A stepper motor hangs under the moulded optical bench of our spectrophotometer and turns the grating drive. Please design the part that holds it.

Measure from the shaft axis and the motor's mounting face. The motor is 42 mm square, 34 mm long and weighs 0.22 kg. Its face has a 22 mm boss, 2 mm high, and four M3 threads on a 31 mm square.

The bench's flat underside lies 27 mm above the axis. Its 3 mm plate has two 4 mm holes, 15 mm to each side of the axis and 13 mm behind the mounting face, so they are over the motor. They are reached from above, with the motor already fitted.

A flexible coupling starts 15.5 mm in front of the face and takes up small misalignment. Motor torque is limited to about 70 N mm. The place is dry, at 5 to 35 °C. We need 3,000 a year.

The coupling forgives small misalignment, so a sheet part with one bend is accurate enough. It is laser-cut from 3 mm galvanised steel and folded, which needs no die at 3,000 a year and no paint in a dry housing.

The foot turns back over the motor. The screws then sit 13 mm behind the face and the motor's middle 17 mm, so its weight has a lever of only 4 mm. Motor torque adds 70 / 30 = 2.3 N at each screw.

Between foot and motor there remain 27 - 3 - 21 = 3 mm, which the bend's 3 mm inside radius just fits. A spanner could not hold a nut there, so the foot itself is tapped M3. Its 3 mm gives six turns of thread.

The upright plate is as wide as the motor. A 22.4 mm hole locates the boss, which stays within the plate's thickness, and four 3.4 mm holes take the motor's screws.

CAD program (build123d, mm):

```python
"""Motor bracket. Origin on the shaft axis in the motor's mounting face; +Z runs forwards to the coupling, and -Y points up to the bench."""

from math import radians, tan
from build123d import *

ADD = Mode.ADD
CUT = Mode.SUBTRACT
UP = (Align.CENTER, Align.CENTER, Align.MIN)


def square(pitch, about=(0, 0)):
    return [(about[0] + i * pitch / 2, about[1] + j * pitch / 2) for i in (-1, 1) for j in (-1, 1)]


WALL = 3
CLEAR = {2.2: 2.5, 2.9: 3.4, 3: 3.4, 3.5: 4.5}
BENCH_Z = 80
UNDER_Z = BENCH_Z - WALL
MOTOR_PITCH = 31
MOTOR_BOSS = 22
WORM_Z = 50
BRACKET_T, BRACKET_W, BRACKET_FOOT, BRACKET_HOLES = 3, 42, 22, [(-15, -13), (15, -13)]


def peg(points, d, root, tip, mode=ADD, draft=0.6):
    """Round bosses or cored holes, d across at the root and narrowing to the tip."""
    h = abs(tip - root)
    with Locations([Location((*p, root), (0 if tip > root else 180, 0, 0)) for p in points]):
        if draft:
            Cone(d / 2, d / 2 - h * tan(radians(draft)), h, align=UP, mode=mode)
        else:
            Cylinder(d / 2, h, align=UP, mode=mode)


def bore(d, z0, z1, points=((0, 0),)):
    peg(points, d, z0, z1, CUT, 0)


def pull(sketch, root, tip, mode=ADD, draft=0.6):
    """Extrudes a plan from the height root, narrowing to the height tip."""
    face = sketch.face()
    solid = extrude(face if face.normal_at().Z > 0 else -face, abs(tip - root), taper=draft, mode=Mode.PRIVATE)
    add(Pos(Z=root) * (solid if tip > root else solid.mirror(Plane.XY)), mode=mode)


def outline(points, r=0):
    with BuildSketch() as s:
        Polygon(*points, align=None)
        if r:
            fillet(s.vertices(), r)
    return s.sketch


def rect(x0, x1, y0, y1, r=0):
    return outline([(x0, y0), (x1, y0), (x1, y1), (x0, y1)], r)


def block(x0, x1, y0, y1, z0, z1, mode=ADD):
    pull(rect(x0, x1, y0, y1), z0, z1, mode, 0)


drop = UNDER_Z - WORM_Z
with BuildPart() as p:
    block(-BRACKET_W / 2, BRACKET_W / 2, -drop, BRACKET_W / 2, 0, BRACKET_T)
    block(-BRACKET_W / 2, BRACKET_W / 2, -drop, BRACKET_T - drop, 0, -BRACKET_FOOT)
    for corner, r in (((0, -drop, BRACKET_T), 2 * BRACKET_T), ((0, BRACKET_T - drop, 0), BRACKET_T)):
        fillet(p.edges().filter_by(Axis.X).sort_by_distance(corner)[0], r)
    bore(MOTOR_BOSS + 0.4, 0, BRACKET_T)
    bore(CLEAR[3], 0, BRACKET_T, square(MOTOR_PITCH))
    with Locations([Location((x, -drop, z), (90, 0, 0)) for x, z in BRACKET_HOLES]):
        Hole(1.5, BRACKET_T)

result = p.part
```
